Two small servo motors in a robot's forearm each drive a shaft at 1:1 through an HTD 5M toothed belt, 9 mm wide. Please design one pulley that serves at all four shaft ends; at 300 robots a year that makes 1,200.

Every shaft is 8 mm, with a 3 mm key that stands 1.2 mm proud; the shortest key is 8 mm long with round ends. Centre distances are 155 and 205 mm, set by belts of 410 and 510 mm. Torque peaks at 0.96 N m in both directions, at up to 5,000 rpm. Each pulley has a space 56 mm across and 13.8 mm along the shaft, closed by a cover. Belts are changed with the pulleys in place. The space is dry and free of grease.

Both belts leave 100 mm for the wrap at 1:1 (410 − 2 × 155 and 510 − 2 × 205), so each pulley has 20 teeth of 5 mm pitch. The pitch diameter is 31.8 mm, and the belt pull 0.96 / 0.0159 = 60 N, which is light enough for aluminium. The blank is turned, then the teeth are milled from its open end, since the flange leaves a hob no way out.

There is a flange on one side only. A belt's two pulleys are mounted opposite ways round, so that together they keep it from running off either side. Hooked loosely round one, the belt still slips on over the other's open edge. One part therefore serves all four places.

The toothed face is 10.5 mm wide for the 9 mm belt; with the flange the pulley is 12 mm long. A keyway carries the torque. An M4 set screw above it presses on the key and stops the pulley from creeping along the shaft. The screw's hole is wider than the keyway and takes 2.65 mm out of each of its walls, so that only 2.35 mm of the short key's 5 mm flat sides bear. The key's force of 0.96 / 0.004 = 240 N on 2.35 × 1.2 mm makes about 85 MPa, a third of the yield point of 6061-T6 aluminium.

The part in CadQuery (millimetres):

```python
"""Wrist pulley."""

import math
import cadquery as cq

KEYS = {6: (2, 0.8, 1, 0), 8: (3, 1.2, 1.4, 10), 14: (5, 2, 2.3, 10), 19: (6, 2.5, 2.8, 7), 22: (6, 2.5, 2.8, 7), 45: (4, 1.5, 1.8, 0)}
BELT_PITCH = 5
PITCH_LINE = 0.57
GROOVE_D = 3.4
GROOVE_DEPTH = 2.2
PULLEY_FACE, PULLEY_FLANGE = 10.5, 1.5
WRIST_PULLEY = (20, 8)
CHAMFER = 0.3


def pulley_r(teeth):
    return teeth * BELT_PITCH / (2 * math.pi) - PITCH_LINE


def pulley_lines(teeth, bore):
    """A belt's two pulleys have their flanges on opposite sides."""
    r, width, c = pulley_r(teeth), PULLEY_FLANGE + PULLEY_FACE, CHAMFER
    flange_r, bore_r = r + 2.5, bore / 2
    return [
        (bore_r + c, 0),
        (flange_r - c, 0),
        (flange_r, c),
        (flange_r, PULLEY_FLANGE - c),
        (flange_r - c, PULLEY_FLANGE),
        (r, PULLEY_FLANGE),
        (r, width - c),
        (r - c, width),
        (bore_r + c, width),
        (bore_r, width - c),
        (bore_r, c),
    ]


PULLEY_SCREW_Z = (PULLEY_FLANGE + PULLEY_FACE) / 2


def pulley(teeth, bore):
    r = pulley_r(teeth)
    wheel = cq.Workplane("XZ").polyline(pulley_lines(teeth, bore)).close().revolve(360, (0, 0, 0), (0, 1, 0))
    grooves = (
        cq.Workplane("XY", origin=(0, 0, PULLEY_FLANGE))
        .polarArray(r - GROOVE_DEPTH + GROOVE_D, 0, 360, teeth)
        .slot2D(2 * GROOVE_D, GROOVE_D)
        .extrude(PULLEY_FACE)
    )
    screw = cq.Workplane("YZ", origin=(0, 0, PULLEY_SCREW_Z)).circle(4 / 2).extrude(r)
    width, _, depth, _ = KEYS[bore]
    keyway = cq.Workplane("XY").box(bore / 2 + depth, width, PULLEY_FLANGE + PULLEY_FACE, centered=(False, True, False))
    return wheel.cut(grooves).cut(screw).cut(keyway)


result = pulley(*WRIST_PULLEY)
```
